Each tank holds one bath of xylene, alcohol or dilute acid in a slide stainer, 350 to 500 mL, and must not overflow when a full rack displaces another 116 mL; 3,600 are needed a year. It hangs in a 45 x 151 mm opening (corner radius 5.8) in a 1.5 mm deck, with neighbours at 46.5 mm pitch. The openings join but for 7 mm teeth at both ends, and a notch 26 mm wide runs on to 97 mm behind each one's centre, for a finger under the rear rim. From the deck's top and the opening's centre it has room to 134 mm down, 126 mm forward (110 mm at two tanks, which have a sensor in front), 99 mm back and 80 mm up. A rack with a foot 29 x 124 mm, widening to 35 mm from 39 mm up, comes down up to 3 mm off along the tank, must end within 0.5 mm of the middle with its foot 97.5 mm below the deck, and users lift the full tank out by hand.

The tank needs 616 mL. Down to the rack's foot there is too little, so the room goes on 18 mm below it as a sump. With 40 x 146 mm at the top, 1 degree of draft and 118 mm of depth it holds about 640 mL.

PBT with 30 % glass bears the solvents, and 3,600 a year pay for a mould. Walls are 1.8 mm, gated in the middle of the floor, so that the floor and the long walls have no weld line. The melt that comes round from the long walls meets in the middle of each end wall, above roughly 30 mm, and leaves a weld line there; the bath's 1 kPa bends that wall with well under 1 MPa, which the line bears. At the front it runs on through the rim into the handle. The full tank weighs about 7 N, and even with all of it at the handle's tip, 19 mm out, the 26 x 2.5 mm section sees about 5 MPa, which the line bears too.

Eight ribs stand up from the sump. Their 5 mm ledges carry the rack, and above these they slope outward, over 26 mm at the ends and 22 mm at the sides, to lead it in. They leave 30 x 124.8 mm, so 0.5 mm at each side and 0.4 mm at each end.

The rim is 46 mm wide, 0.5 mm less than the pitch. A handle rises from its front and reaches 19 mm forward. At the two tanks with a sensor this leaves only 9 mm in front of it, too little for a finger. There the handle must be taken from its sides, where 20 mm is free to the next handle and 15 mm under its own. Its sides lean 4 degrees, where the mould's core shuts on the cavity.

The part in build123d (millimetres):

```python
"""Reagent tank."""

import math
from build123d import *

SIDES = (1, -1)  # right, left
TANK_W, TANK_L, TANK_DEPTH, TANK_T, TANK_R, TANK_DRAFT = 40, 146, 100, 1.8, 4, 1  # inside, down to the rack's foot
SUMP, LEDGE = 18, 5  # a reagent tank goes on below the rack, which stands on its ribs' ledges: it holds 640 mL to the brim, enough for 500 and a full rack
RIM_W, RIM_L, RIM_T, MOUTH_FLARE = 46, 164, 2.5, 2.2
ROOT_R = TANK_T / 2  # where the rim meets the wall, and the handle the rim
SHUT_OFF = 4  # degrees that the handle's sides lean, where the mould's core shuts on its cavity
HANDLE_W, HANDLE_H, HANDLE_REACH, HANDLE_LEAN = 26, 17.5, 19, 3  # at a tank's front; its rear rim is lifted through a notch in the deck
SEAT, GUIDE_T, GUIDE_H, GUIDE_PITCH = (30, 124.8), 1.3, 30, (6, 60)  # the room that a tank's ribs leave for the rack's foot


def square(x, y, pitch, across=None):
    """The four corners of a hole pattern about x, y."""
    return [(x + a * pitch / 2, y + b * (across or pitch) / 2) for a in SIDES for b in SIDES]


def outline(points):
    """A face through points; a third number rounds that corner."""
    if sum(a[0] * b[1] - b[0] * a[1] for a, b in zip(points, points[1:] + points[:1])) < 0:
        points = points[::-1]
    with BuildSketch() as face:
        Polygon(*[p[:2] for p in points], align=None)
        for x, y, r in (p for p in points if len(p) > 2):
            fillet(face.vertices().sort_by_distance((x, y, 0))[0], r)
    return face.sketch


def tank_body(wall, sump=0):
    """A tank's room, or with wall its outer shape; the rim's underside is z = 0."""
    with BuildPart() as body:
        with BuildSketch(Plane.XY.offset(RIM_T)):
            RectangleRounded(TANK_W + 2 * wall, TANK_L + 2 * wall, TANK_R + wall)
        extrude(amount=-TANK_DEPTH - sump - wall, taper=TANK_DRAFT)
        fillet(body.faces().sort_by(Axis.Z)[0].edges(), 1.5 + wall)
    return body.part


def tank_room(sump):
    """A tank's room, less the sloped ribs that lead a rack to its middle, within 0.5, and carry it over the sump."""
    floor, draft = Plane.XY.offset(RIM_T - TANK_DEPTH), 0.5
    root = GUIDE_T + 2 * sump * math.tan(math.radians(draft))
    with BuildPart() as funnel:
        for level, size in ((0, SEAT), (GUIDE_H, (TANK_W, TANK_L))):
            with BuildSketch(floor.offset(level)):
                Rectangle(*size)
        loft()
        add(tank_body(0), mode=Mode.INTERSECT)
    with BuildPart() as room:
        add(tank_body(0, sump))
        with BuildSketch(floor.offset(-sump - 1)):
            with Locations(*square(0, 0, GUIDE_PITCH[0], TANK_L)):
                Rectangle(root, TANK_L - SEAT[1] + 2 * LEDGE)
            with Locations(*square(0, 0, TANK_W, GUIDE_PITCH[1])):
                Rectangle(TANK_W - SEAT[0] + 2 * LEDGE, root)
        extrude(amount=sump + GUIDE_H - 1, taper=draft, mode=Mode.SUBTRACT)
        fillet(room.edges(Select.NEW), 0.5)
        add(funnel.part)
    return room.part


def tank_handle(filled=False):
    """Rises from the front of the rim and reaches forward; filled includes the finger's room under it."""
    foot, knee, tip = -RIM_L / 2, -RIM_L / 2 - HANDLE_LEAN, -RIM_L / 2 - HANDLE_REACH
    under = [(tip, 0)] if filled else [(tip, HANDLE_H - RIM_T), (knee, HANDLE_H - RIM_T, 1.5), (foot, 0)]
    with BuildPart() as handle:
        with BuildSketch(Plane.YZ):
            add(outline([(foot + RIM_T, 0), (knee + RIM_T - 0.5, HANDLE_H, 4), (tip, HANDLE_H), *under]))
        extrude(amount=HANDLE_W / 2, both=True)
        with BuildSketch():
            RectangleRounded(HANDLE_W, -2 * tip, 5)
        extrude(amount=HANDLE_H, taper=SHUT_OFF, mode=Mode.INTERSECT)
    return handle.part


sump = SUMP

with BuildPart() as tank:
    add(tank_body(TANK_T, sump))
    with BuildSketch():
        RectangleRounded(RIM_W, RIM_L, 5)
    extrude(amount=RIM_T)
    fillet(tank.faces().filter_by(Plane.XY).sort_by(Axis.Z)[1].inner_wires().edges(), ROOT_R)
    add(tank_room(sump), mode=Mode.SUBTRACT)
    chamfer(tank.faces().sort_by(Axis.Z)[-1].inner_wires().edges(), MOUTH_FLARE)
    add(tank_handle())
    fillet(tank.edges().filter_by(Axis.X).sort_by_distance((0, RIM_T - RIM_L / 2, RIM_T))[0], ROOT_R)

result = tank.part
```
